A 1U box hangs in a 19-inch rack from two brackets, one on each side at the front. Design the bracket. Distances in mm are from the box's side wall (x), its front face (y, rearward) and its mid-height (z).
- Rack: M6 screws at x 19.55, z ±15.875; outer edge at x 28.3. The bracket's front is flush with the box's.
- Side wall: M4 threads at y 12, z ±12; round pegs, 4 across and 0.6 high, at y 21, z ±13.5.
- The box weighs up to 2 kg, centred 100 behind the front, and is 200 deep. The unit below is 0.85 away.
- It also earths the box to the rack.
- 1U height, 44.45 at most; the posts leave 12 beside the box.
- 20,000 a year, half for each side.

Sag at the rear governs this part. Each bracket carries 10 N at 100 mm, so 1,000 N·mm twists its face between the side wall and the rack screws. For a strip 43.6 mm high and 2 mm thick, 17.5 mm long, that is 1,000 x 17.5/(80,000 x 116) = 0.0019 rad, or about 0.4 mm at the rear. In 1 mm sheet it would be eight times as much, 3 mm. So it is DC01 steel, 2 mm thick.

The peg holes are 4.1 mm. Their play lets the rear drop 0.05/13.5 x 179 = 0.7 mm at most, and only if the screws slip. The screw holes can then be an easy 4.5 mm. Play and twist together could use up the gap, so the sag is to be tested.

The shape is symmetrical about mid-height, so one progressive die serves both sides. Slots of 12 x 7 mm take the M6 screws. Outer corners have 2 mm radii. The part is powder coated, with both seats masked for earthing and the peg holes plugged: 0.06 mm of powder on their walls would leave 3.98 mm, too tight for the pegs. The box's pegs and the wall round them must be kept bare too.

The part in FreeCAD (millimetres):

```python
"""Ear."""

import math

import FreeCAD as App
import Part
from FreeCAD import Vector

RACK_W, RACK_H = 482.6, 43.6
RACK_HOLES_X, RACK_HOLES_Z = 465.1, 31.75
SLOT_L, SLOT_W = 12, 7
MID = RACK_H / 2
WIDTH = 426
EAR_T, EAR_LEG, EAR_R = 2, 27, 2
EAR_W = (RACK_W - WIDTH) / 2
EAR_SLOT_X = (RACK_HOLES_X - WIDTH) / 2
EAR_SCREW_Y = 12
EAR_SCREW_PITCH = 24
EAR_HOLE = 4.5
EAR_PEG_Y = 21
EAR_PEG_PITCH = 27
EAR_PEG_HOLE = 4.1
SIDES = (-1, 1)
EAR_SCREW_ZS = [s * EAR_SCREW_PITCH / 2 for s in SIDES]
EAR_PEG_ZS = [s * EAR_PEG_PITCH / 2 for s in SIDES]


def line(a, b):
    return Part.LineSegment(a, b).toShape()


def arc(a, b, c):
    return Part.Arc(a, b, c).toShape()


def bend_mid(radius):
    d = 2 * EAR_T - radius * math.sqrt(0.5)
    return Vector(d, d, -MID)


def is_corner(edge):
    a, b = [v.Point for v in edge.Vertexes]
    at_end = min(a.x, b.x) > EAR_W - 1e-6 or min(a.y, b.y) > EAR_LEG - 1e-6
    return at_end and abs(a.z - b.z) < 1e-6


def slot(x, z):
    r = SLOT_W / 2
    h = SLOT_L / 2 - r
    a, b = Vector(x - h, 0, z - r), Vector(x + h, 0, z - r)
    c, d = Vector(x + h, 0, z + r), Vector(x - h, 0, z + r)
    wire = Part.Wire([
        line(a, b),
        arc(b, Vector(x + h + r, 0, z), c),
        line(c, d),
        arc(d, Vector(x - h - r, 0, z), a),
    ])
    return Part.Face(wire).extrude(Vector(0, EAR_T, 0))


p = [
    Vector(x, y, -MID)
    for x, y in [
        (0, EAR_LEG),
        (0, 2 * EAR_T),
        (2 * EAR_T, 0),
        (EAR_W, 0),
        (EAR_W, EAR_T),
        (2 * EAR_T, EAR_T),
        (EAR_T, 2 * EAR_T),
        (EAR_T, EAR_LEG),
    ]
]
profile = Part.Wire([
    line(p[0], p[1]),
    arc(p[1], bend_mid(2 * EAR_T), p[2]),
    line(p[2], p[3]),
    line(p[3], p[4]),
    line(p[4], p[5]),
    arc(p[5], bend_mid(EAR_T), p[6]),
    line(p[6], p[7]),
    line(p[7], p[0]),
])
ear = Part.Face(profile).extrude(Vector(0, 0, RACK_H))
ear = ear.makeFillet(EAR_R, [e for e in ear.Edges if is_corner(e)])

# EIA-310 slots for M6
slots = [slot(EAR_SLOT_X, s * RACK_HOLES_Z / 2) for s in SIDES]
screw_holes = [
    Part.makeCylinder(EAR_HOLE / 2, EAR_T, Vector(0, EAR_SCREW_Y, z), Vector(1, 0, 0))
    for z in EAR_SCREW_ZS
]
peg_holes = [
    Part.makeCylinder(EAR_PEG_HOLE / 2, EAR_T, Vector(0, EAR_PEG_Y, z), Vector(1, 0, 0))
    for z in EAR_PEG_ZS
]

result = ear.cut(slots + screw_holes + peg_holes)
Part.show(result)
```
